A cross pin in the hand lever of a garlic press pulls two links.

Positions run from the outer face of the near cheek:

- near cheek 0 to 1.5 mm, 5 mm hole;
- links at 1.8 to 4.3 mm and 25.3 to 27.8 mm, 5 mm holes, free to turn;
- far cheek 28.1 to 29.6 mm, 4 mm hole, where the pin is fixed.

The pin goes in from the near side after everything else is in place. Each link pulls with 700 N across it; there is no working load along it. Both ends are touched by hand and washed in a dishwasher. The maker needs 100,000 a year.

The pin must hold the cheeks together without pinching the links. Its 4.9 mm shank is 28.1 mm long and ends in a shoulder against the far cheek. Only the 4 mm tail passes through, and the second head is riveted there. The thinner tail also finds the links' holes during assembly.

Each link pulls 2.3 mm from the middle of its cheek: 700 × 2.3 = 1,610 N·mm, or about 140 MPa in the shank. Stainless steel 304 wire, cold headed, carries that.

Both heads are low domes, 5.5 mm across and 1.2 mm high. The first overlaps its 5 mm hole by only 0.25 mm a side, which is enough only because nothing pulls along the pin.

The part in CadQuery (millimetres):

```python
"""Plunger pin."""

import cadquery as cq

PLAY = 0.1
SIDE_GAP = 0.3
PIN_HEAD_D = 5.5
HEAD_H, HEAD_CROWN, HEAD_RIM_R = 1.2, 0.3, 0.8
PIN_D = 5
PIN_TAIL_D = 4
CHAMBER_W, PLATE_T = 21, 2.5
FRAME_W = CHAMBER_W + 2 * PLATE_T
LEVER_T = 1.5
LEVER_W = FRAME_W + 2 * (SIDE_GAP + LEVER_T)


def outline(corners):
    points = [c[:2] for c in corners]
    sketch = cq.Sketch().polygon(points + points[:1])
    for x, y, radius in corners:
        if radius:
            sketch = sketch.vertices(cq.NearestToPointSelector((x, y, 0))).fillet(radius).reset()
    return sketch


def rivet_head(d):
    profile = outline([(0, 0, 0), (d / 2, 0, 0), (d / 2, HEAD_H - HEAD_CROWN, HEAD_RIM_R), (d / 5, HEAD_H, d), (0, HEAD_H, 0)])
    return cq.Workplane("XZ").placeSketch(profile).revolve(360, (0, 0, 0), (0, 1, 0))


head = rivet_head(PIN_HEAD_D)

pin = (
    cq.Workplane("XY")
    .circle(PIN_TAIL_D / 2)
    .extrude(-LEVER_W)
    .union(cq.Workplane("XY").circle((PIN_D - PLAY) / 2).extrude(-(LEVER_W - LEVER_T)))
    .union(head)
    .union(head.rotate((0, 0, 0), (1, 0, 0), 180).translate((0, 0, -LEVER_W)))
)

result = pin
```
